Two spherical steel plates, 38.1 mm thick and 1,098.1 mm in outside radius, meet at a plane through their common centre, but their outer edges lean back and leave an open groove, 75 mm wide in the middle and 80 at its ends. This part bridges that groove and carries up to 19 kN across it. Lengthwise it has the room between two flat faces of a frame, each 25.4 mm inside one of two planes that stand 45 degrees apart about an axis through the centre, square to the groove's plane. The assembly turns slowly indoors, and 1,140 mm of radius is free outside. We use 30 a year.

Filling a groove 75 mm wide with weld along 0.8 m would put much heat and shrinkage into the plates. A strap over it needs only fillets along its edges.

I roll a flat S355 bar, 120 × 15 mm, the easy way. It laps each plate by at least 20 mm, enough for a fillet on solid metal. Its inner radius is 1,097.6. The plates fall away sideways as a sphere does, so the gap is about 0.1 mm at the groove and 1.1 at the strap's edge, where the weld closes it.

The arc is 42.3 degrees, which leaves 0.1 mm to each face. Along its 811 mm the strap offers 811 × 15 = 12,200 mm² across the groove: 19 kN pulls it with under 2 MPa. The strap lies outside the plates, its middle 26 mm from theirs, so the load also bends it: at most 19,000 × 26 = 494,000 N mm on 811 × 15² / 6 = 30,400 mm³, or 16 MPa. Together that is about 18 MPa, little for S355. The outside, at 1,112.6 mm, stays below the limit.

CAD program (CadQuery, mm):

```python
"""Cage strap. The origin is the plates' common centre, and z the axis about which the two planes stand apart.

The first end lies at y = 0; the first plane stands STRAP_START degrees before it.
"""

from math import asin, degrees
import cadquery as cq

IN_2 = 50.8
FIT_UP = 0.1                                # root gap of a weld
RIB_GAP = IN_2 / 2 + FIT_UP                 # each end of the strap from its plane, at the inner radius
LUNE = 45
STRAP_R, STRAP_THICK, STRAP_WIDTH = 1097.6, 15, 120
STRAP_START = degrees(asin(RIB_GAP / STRAP_R))


result = (
    cq.Workplane("XZ")
    .moveTo(STRAP_R + STRAP_THICK / 2, 0)
    .rect(STRAP_THICK, STRAP_WIDTH)
    .revolve(LUNE - 2 * STRAP_START, (0, 0, 0), (0, 1, 0))
)
```
